Along each side of a rail cart, a skirt closes the frame, supports the deck's edge and carries two emergency stops. Positions are along the cart from mid-length, and down from the deck's underside.

- It fits between end plates with inner faces at ±2,732 mm. The deck lies on its top edge.
- Ribs from the girder support it from behind, at most 600 mm apart.
- Stop housings of 68 x 82 mm (along x down) pass through at ±2,545, 115 down. Each has an outer frame of 96 x 110, held by four M5 screws spaced 82 x 96. No nuts can be reached behind.
- The deck's edge brings about 1.5 kN per metre.
- People brush past the lower edge and handle the ends.
- 120 a year, indoors.

Strength hardly matters here: 1.5 kN/m between ribs 600 mm apart gives under 1 MPa in a plate on edge. The stops decide more. Their screws need threads in the plate itself, so I take 10 mm S235, which gives an M5 two diameters of thread.

The plate is 5,464 mm long and 250 deep. The stop's frame ends 170 mm below the deck, so 80 mm of plate is left under it. Each opening is 72 x 86 mm, 2 mm clear of the housing all round, and the frame covers the gap.

It is laser-cut, then drilled and tapped. The lower edge and the ends get a 0.5 mm chamfer for hands and paint. The top edge lies under the deck and stays as cut.

The part in CadQuery (millimetres):

```python
"""Side band. X runs along the cart from mid-length; Y is the height above the floor, and the deck's underside lies at y = 693."""

import cadquery as cq

DECK_L = 5500
DECK_H = 680
FLANGE_H = 25
DECK_T = 12
PLATE_T = 10
TOP = FLANGE_H + DECK_H
UNDER = TOP - DECK_T
DECK_LIP, BAND_H = 8, 250
EDGE_BREAK = 0.5
END_Y = DECK_L / 2 - DECK_LIP
INSIDE_Y = END_Y - PLATE_T
STOP_Y, STOP_Z = 2545, 578
STOP_OPENING = (64, 78)
STOP_SCREWS = (82, 96)
SIDES = (-1, 1)

STOPS = [(side * STOP_Y, STOP_Z) for side in SIDES]
STOP_HOLES = [(x * STOP_SCREWS[0] / 2, y * STOP_SCREWS[1] / 2) for x in SIDES for y in SIDES]

openings = (
    cq.Workplane("XY")
    .pushPoints(STOPS)
    .box(STOP_OPENING[0] + 8, STOP_OPENING[1] + 8, PLATE_T)
    .edges("|Z")
    .fillet(5)
)

band = (
    cq.Workplane("XY")
    .center(0, UNDER - BAND_H / 2)
    .box(2 * INSIDE_Y, BAND_H, PLATE_T)
    .faces("<Z or >Z")
    .edges("<Y or <X or >X")
    .chamfer(EDGE_BREAK)  # its top lies under the deck
    .cut(openings)
    .faces(">Z")
    .workplane(origin=(0, 0, 0))
    .pushPoints([(x + dx, y + dy) for x, y in STOPS for dx, dy in STOP_HOLES])
    .hole(5)  # M5
)

result = band
```
